- Bumper round the rear of a wall crawler. It shields two drive housings and carries two hoops from which hoses hang.
- Datum: middle of the rear cross line, which two clamps fix; x sideways, y rearward, z away from the wall.
- Clamps: 32 mm bore, 20 mm wide, at x ±137, each with an 8 mm pin along z to stop rotation.
- The drive housings reach out to x ±415, and to ±430 when they tilt, at flanges that end at y −112. Behind these they reach ±401, and ±414 when they tilt. Their rear faces are at y −42.
- Tyres behind which the guard must end: rear edge at y −309, out to x ±470.
- The hoops are of 32 mm stainless tube and are welded on at x ±213 and ±269.
- Load: 600 N along y, on a hoop 281 mm off the cross line.
- Stay within x ±490. Washed with water and grit all day.
- 60 a year.

One bent tube can cover the back and both sides without a joint. It is 304, 32 mm outside with a 2 mm wall, which fits the clamps and welds to the hoops.

The legs' centre lines are at x ±455, so their inner sides stand at least 9 mm clear of a tilted housing and their outer sides reach ±471. They run forward to y −237, and to −239 with the discs on their ends, which leaves 70 mm to the tyres. Both corners have an 80 mm centre-line radius, two and a half times the diameter. The blank is about 1,315 mm long.

The housings set that radius. The rear corner of a tilted housing, at x 414 and y −42, lies 54.5 mm from the bend's centre, and the tube's inner side 64 mm, which leaves 9.5 mm. A radius of 100 mm would leave only 1.3 mm, which the usual errors of bending can use up.

The hoop's load twists the tube with 600 × 0.281 = 169 N m, half to each clamp. Between hoop and clamp that gives 84,000 / 2,660 = 32 MPa of shear. I don't rely on the clamps' friction: an 8.1 mm hole through both walls at x ±137 takes the pin. There the 2 mm wall bears 84 / 0.03 = 2.8 kN on 16 mm², about 175 MPa.

The legs' ends point up when the crawler climbs nose up. Open and without a drain, the tube could fill with 0.8 litres of water and grit. So a 2 mm stainless disc is welded on each end, and an 8 mm hole through the rear wall at x 0, which is then the lowest side, drains what seeps in at the pins. Nose down, some spray can enter by this hole; it runs out on the next climb nose up. The hoop's load bends the tube there with at most 300 × 0.132 = 40 N m, or 30 MPa. The hole's edge takes about three times that, 90 MPa, which is under half of 304's yield stress.

The model, in build123d:

```python
"""Guard tube."""

from build123d import *

GUARD_D = 32
GUARD_WALL = 2
GUARD_X = 455
GUARD_Y = 454
GUARD_BEND = 80  # clears a tilted drive housing's rear corner by 9.5
GUARD_END = 217
SADDLE_X = 137
GUARD_PIN_D = 8
GUARD_DISC_T = 2
GUARD_DRAIN_D = 8
X, Y, Z = Vector(1, 0, 0), Vector(0, 1, 0), Vector(0, 0, 1)
DOWN = (Align.CENTER, Align.CENTER, Align.MAX)
CUT = Mode.SUBTRACT


def at(point, out=Z, x=None):
    """The place whose z points out of the face at point."""
    return Plane(origin=point, x_dir=x or (Y if abs(Vector(out).X) > 0.99 else X - Vector(out) * Vector(out).X), z_dir=out).location


def drilled(points, out, d, depth):
    with Locations(*[at(p, out) for p in points]):
        Cylinder(d / 2, depth, align=DOWN, mode=CUT)


def tube_along(path, outside, bore):
    with BuildSketch(Plane(path @ 0, z_dir=path % 0)) as section:
        Circle(outside / 2)
        Circle(bore / 2, mode=CUT)
    sweep(section.sketch, path=path)


reach = GUARD_END - GUARD_Y
with BuildPart() as guard:
    with BuildLine() as path:
        FilletPolyline((GUARD_X, reach), (GUARD_X, 0), (-GUARD_X, 0), (-GUARD_X, reach), radius=GUARD_BEND)
    tube_along(path.wire(), GUARD_D, GUARD_D - 2 * GUARD_WALL)
    with Locations(*[at((s * GUARD_X, reach - GUARD_DISC_T, 0), -Y) for s in (-1, 1)]):
        Cylinder(GUARD_D / 2, GUARD_DISC_T, align=DOWN)  # discs welded on the legs' ends keep water and grit out
    drilled([(s * SADDLE_X, 0, GUARD_D / 2) for s in (-1, 1)], Z, GUARD_PIN_D + 0.1, GUARD_D)
    drilled([(0, GUARD_D / 2, 0)], Y, GUARD_DRAIN_D, GUARD_D / 2)  # drains the tube when the crawler climbs nose up

result = guard.part
```
